- Carries a prosthetic hand and turns with it in the forearm. 1,000 a year.
- Datum: wrist face and axis; "in" is toward the elbow.
- Bushes: 20 mm bore, end faces 2 and 19 mm in; then a 0.3 mm shim and a DIN 471 circlip for 20 mm.
- Brake shoe: 8.9 mm, centred 10.5 mm in, on a 17 mm diameter.
- Cord: passes through, 3.9 mm off axis toward the thumb plate, in a pressed guide of 9 mm.
- Stop pin: 4 mm, 15.8 mm off axis, at right angles to the cord's offset, on the side of the guard's screw.
- Hand plates start 0.5 mm out; screws lie 4.2 mm out. Palm plate: outer face 10 mm to one side, two M2.5 screws 26 mm apart. Thumb plate: inner face 16 mm to the other side, one central M3. Cord guard: outer face 5.4 mm to that side, M2.5 screw 14 mm off centre, above the axis as seen from the hand with the thumb plate on the left.
- Forearm: its mouth, 41.9 mm in diameter, begins at the wrist face.
- Load: 50 N, 70 mm out.

Most of this part is round about the wrist's axis, so I turn it from 7075 aluminium and mill only the lugs and the guide's seat. It is anodised, as it runs in bushes and under a brake.

The spigot is 19.94 mm outside with a 14 mm bore for the cord. The brake's groove, 9.8 mm wide, leaves 1.5 mm of wall. Bending there is about 3.2 N m, only 12 MPa. The circlip's groove is 1.3 mm wide and 19 mm in diameter, with 1.5 mm of metal behind it.

The 41 mm flange is 2.5 mm thick and turns in the forearm's mouth with 0.4 mm to spare all round. Four lugs stand 7 mm out from it. Two lie outside the palm plate, 26 mm apart at the screws, so 50 N in the plate's plane loads each screw with about 125 N. A 6 mm thick lug, tapped M3, backs the thumb plate, and a small one holds the guard. The guide's seat breaks through into the bore.

CAD program (FreeCAD, mm):

```python
"""Hand base. z runs in from the wrist face, x toward the thumb plate. Names ending in _X give places along z, those in _Y along x, those in _ZS along y."""

import FreeCAD as App
import Part
from FreeCAD import Vector

LEAD = 0.3                             # chamfer at the front end of the turned outside
PLAY = 0.06
SIDE_SCREW_M = 2.5
SIDE_HEAD_D = 4.7
BASE_FACE, HAND_BASE_D, LUG_X, LUG_T, LUG_GAP, LUG_SCREW = -0.5, 41, -7.5, 3, 17.4, (-4.2, 13)
FAR_LUG_W, FAR_LUG_T = 12, 6
GUARD_LUG_ZS = (10.5, 17.5)
FLANGE_BACK, SPIGOT_D, SPIGOT_BORE, SPIGOT_FLOOR = 2, 20, 14, 2.8
WRIST_BUSH_FLANGE_T = 0.5
INSERT_X = FLANGE_BACK + WRIST_BUSH_FLANGE_T
INSERT_L = 16
SEAT_END, BRAKE_X = INSERT_X + INSERT_L, INSERT_X + INSERT_L / 2
WRIST_SHIM_X = SEAT_END + WRIST_BUSH_FLANGE_T
WRIST_SHIM_T = 0.3
CLIP_X = WRIST_SHIM_X + WRIST_SHIM_T
CLIP_GROOVE_D = 19
CLIP_GROOVE_W = 1.3
CLIP_MARGIN = 1.5
SPIGOT_END = CLIP_X + CLIP_GROOVE_W + CLIP_MARGIN
WRIST_PIN_R = 15.8
WRIST_PIN_D = 4
BRAKE_DRUM_D = 17
BRAKE_GROOVE_W = 9.8
GUIDE_D = 9
GUIDE_SEAT = 3.5
PLATE_T = 3
PALM_Y = -10
THUMB_PLATE_Y = 16
PALM_HALF = 19
CORD_Y = 3.9


def on_axis(profile):
    """The solid turned about z from the (radius, z) points of its outside."""
    points = [(0, profile[0][1]), *profile, (0, profile[-1][1])]
    wire = Part.makePolygon([Vector(r, 0, z) for r, z in points + points[:1]])
    return Part.Face(wire).revolve(Vector(0, 0, 0), Vector(0, 0, 1), 360)


def flat_ring(outside, inside, t, z):
    ring = Part.makeCylinder(outside / 2, t, Vector(0, 0, z))
    return ring.cut(Part.makeCylinder(inside / 2, t, Vector(0, 0, z)))


def countersunk_hole(point, direction):
    """A side screw's hole through a lug, from its head's face inward."""
    radius, head_radius = SIDE_SCREW_M / 2 + 0.1, SIDE_HEAD_D / 2
    hole = Part.makeCylinder(radius, LUG_T + 1, point, direction)
    return hole.fuse(Part.makeCone(head_radius, radius, head_radius - radius, point, direction))


SPIGOT_R = (SPIGOT_D - PLAY) / 2
HAND_BASE_OUTSIDE = [
    (HAND_BASE_D / 2 - LEAD, LUG_X),
    (HAND_BASE_D / 2, LUG_X + LEAD),
    (HAND_BASE_D / 2, FLANGE_BACK),
    (SPIGOT_R, FLANGE_BACK),
    (SPIGOT_R, SPIGOT_END - 0.5),
    (SPIGOT_R - 0.5, SPIGOT_END),
]
LUG_SCREWS = [(LUG_SCREW[0], side * LUG_SCREW[1]) for side in (1, -1)]
STEM_SCREW, GUARD_SCREW = (LUG_SCREW[0], 0), (LUG_SCREW[0], sum(GUARD_LUG_ZS) / 2)
GUARD_Y = CORD_Y - PLATE_T / 2
GUARD_LUG_Y = GUARD_Y + PLATE_T + LUG_T


def lugs():
    """The two lugs outside the palm plate, the one under the thumb plate, and the one for the cord guard."""
    height = BASE_FACE - LUG_X
    return [
        Part.makeBox(LUG_T, PALM_HALF, height, Vector(PALM_Y - LUG_T, LUG_GAP / 2, LUG_X)),
        Part.makeBox(LUG_T, PALM_HALF, height, Vector(PALM_Y - LUG_T, -LUG_GAP / 2 - PALM_HALF, LUG_X)),
        Part.makeBox(FAR_LUG_T, FAR_LUG_W, height, Vector(THUMB_PLATE_Y - FAR_LUG_T, -FAR_LUG_W / 2, LUG_X)),
        Part.makeBox(LUG_T, GUARD_LUG_ZS[1] - GUARD_LUG_ZS[0], height, Vector(GUARD_LUG_Y - LUG_T, GUARD_LUG_ZS[0], LUG_X)),
    ]


base = on_axis(HAND_BASE_OUTSIDE)

around_lugs = Part.makeCylinder(HAND_BASE_D, BASE_FACE - LUG_X, Vector(0, 0, LUG_X))
for lug in lugs():
    around_lugs = around_lugs.cut(lug)
base = base.cut(around_lugs)

base = base.cut(flat_ring(SPIGOT_D, BRAKE_DRUM_D, BRAKE_GROOVE_W, BRAKE_X - BRAKE_GROOVE_W / 2))
base = base.cut(flat_ring(SPIGOT_D, CLIP_GROOVE_D, CLIP_GROOVE_W, CLIP_X))
base = base.cut(Part.makeCylinder(SPIGOT_BORE / 2, SPIGOT_END - SPIGOT_FLOOR, Vector(0, 0, SPIGOT_FLOOR)))
base = base.cut(Part.makeCylinder(GUIDE_D / 2, GUIDE_SEAT, Vector(CORD_Y, 0, BASE_FACE)))
base = base.cut(Part.makeCylinder(WRIST_PIN_D / 2, FLANGE_BACK - LUG_X + 1, Vector(0, WRIST_PIN_R, LUG_X)))

for x, z in LUG_SCREWS:
    base = base.cut(countersunk_hole(Vector(PALM_Y - LUG_T, z, x), Vector(1, 0, 0)))
base = base.cut(countersunk_hole(Vector(GUARD_LUG_Y, GUARD_SCREW[1], GUARD_SCREW[0]), Vector(-1, 0, 0)))
base = base.cut(Part.makeCylinder(1.5, FAR_LUG_T + 1, Vector(THUMB_PLATE_Y, 0, STEM_SCREW[0]), Vector(-1, 0, 0)))

result = base.removeSplitter()
Part.show(result)
```
